An air tube and a thin lead pass a robot's wrist on the outside, and a small arm on the swinging hand must hold their clip. Origin: the wrist's swing axis y, with x toward the tool.

The arm is screwed to the hand's front face at x = 83 by two M4 screws at (y, z) = (37, 28) and (28, 37). The clip needs a face at y = 91.2 that looks outward, with an M4 thread at x = 96, z = 0. Between the two stands one cheek of the fork in which the hand swings ±135°. It fills y = 47 to 91.2 and reaches back from the axis with a half height of 50 mm, which the arm must clear at both ends. The tool flange, 63 mm across, turns on the x axis in front of the face. The lines pull with up to 10 N. Indoors, 400 a year.

The cheek decides the width. With the hand at 135°, the arm's near edge is (83 - half its width) x 0.707 from the cheek's middle plane. A strip 14 mm wide comes to 53.7 mm and clears the 50 mm cheek by 3.7; at 24 mm it would all but touch.

So the arm is a narrow strip of 3 mm steel DC01, laser-cut, bent once and zinc plated. It runs outward along the front face, then turns forward to x = 104 for the clip. A pull of 10 N on the clip bends it by about 26 MPa where it leaves the foot. Both screws lie to one side of the strip, so a forward pull also twists the foot's neck, which is only 8 mm wide. There twist and bending together come to nearly 60 MPa, the most anywhere in the arm; DC01 yields at 140 MPa or more.

Only the foot is wider, and it stays within y = 43, between the fork's cheeks. It angles round the tool flange, 3.5 mm clear, to reach both screws. The clip's thread is a self-clinching nut in a 5.4 mm hole, far enough from the bend to seat flat.

The part in FreeCAD (millimetres):

```python
"""Line arm. Narrow where it passes the fork's cheek at the ends of the hand's swing"""

import FreeCAD as App
import Part
from FreeCAD import Vector

X, Y, Z = Vector(1, 0, 0), Vector(0, 1, 0), Vector(0, 0, 1)

CLEAR = {3: 3.4, 4: 4.5, 5: 5.5, 6: 6.6, 8: 9, 10: 11, 14: 15.5, 16: 18}
CLINCH = {4: (5.4, 7.9), 5: (6.4, 8.7)}  # self-clinching nuts: shank and body
PLATE, BEND = 3, 3
GASKET_SQUEEZED = 1.2
FORK_HALF = 60
COVER_DEPTH = 30
BODY_FRONT = 83
LINE_ARM_TAPS = [(37, 28), (28, 37)]  # y, z
LINE_ARM, LINE_ARM_FOOT = (14, 104), [(35, 0), (43, 0), (43, 31), (31, 43), (22, 43), (22, 34), (35, 12)]  # width and end; y, z
LINE_CLIP_AT = Vector(96, FORK_HALF + GASKET_SQUEEZED + COVER_DEPTH, 0)


def prism(points, direction):
    return Part.Face(Part.makePolygon(points + points[:1])).extrude(direction)


def round_bend(solid, x, y, radius):
    """Round the edge along z whose middle is at x, y."""
    edges = [e for e in solid.Edges if e.CenterOfMass.distanceToPoint(Vector(x, y, 0)) < 0.001]
    return solid.makeFillet(radius, edges)


(width, end), x, y = LINE_ARM, BODY_FRONT, LINE_CLIP_AT.y
start = LINE_ARM_FOOT[0][0]

# The bent sheet; BEND is the inner radius
section = [(x, start), (x + PLATE, start), (x + PLATE, y - PLATE), (end, y - PLATE), (end, y), (x, y)]
strip = prism([Vector(px, py, -width / 2) for px, py in section], Z * width)
strip = round_bend(strip, x + PLATE, y - PLATE, BEND)
strip = round_bend(strip, x, y, BEND + PLATE)

# The foot, with its corners rounded
foot = prism([Vector(BODY_FRONT, py, pz) for py, pz in LINE_ARM_FOOT], X * PLATE)
foot = foot.makeFillet(2, [e for e in foot.Edges if e.BoundBox.XLength > PLATE / 2])

arm = strip.fuse(foot).removeSplitter()

# Screw holes in the foot and the hole for the clip's clinch nut
holes = [Part.makeCylinder(CLEAR[4] / 2, PLATE + 2, Vector(BODY_FRONT - 1, py, pz), X) for py, pz in LINE_ARM_TAPS]
holes.append(Part.makeCylinder(CLINCH[4][0] / 2, PLATE + 2, LINE_CLIP_AT + Y, -Y))

result = arm.cut(holes)
Part.show(result)
```
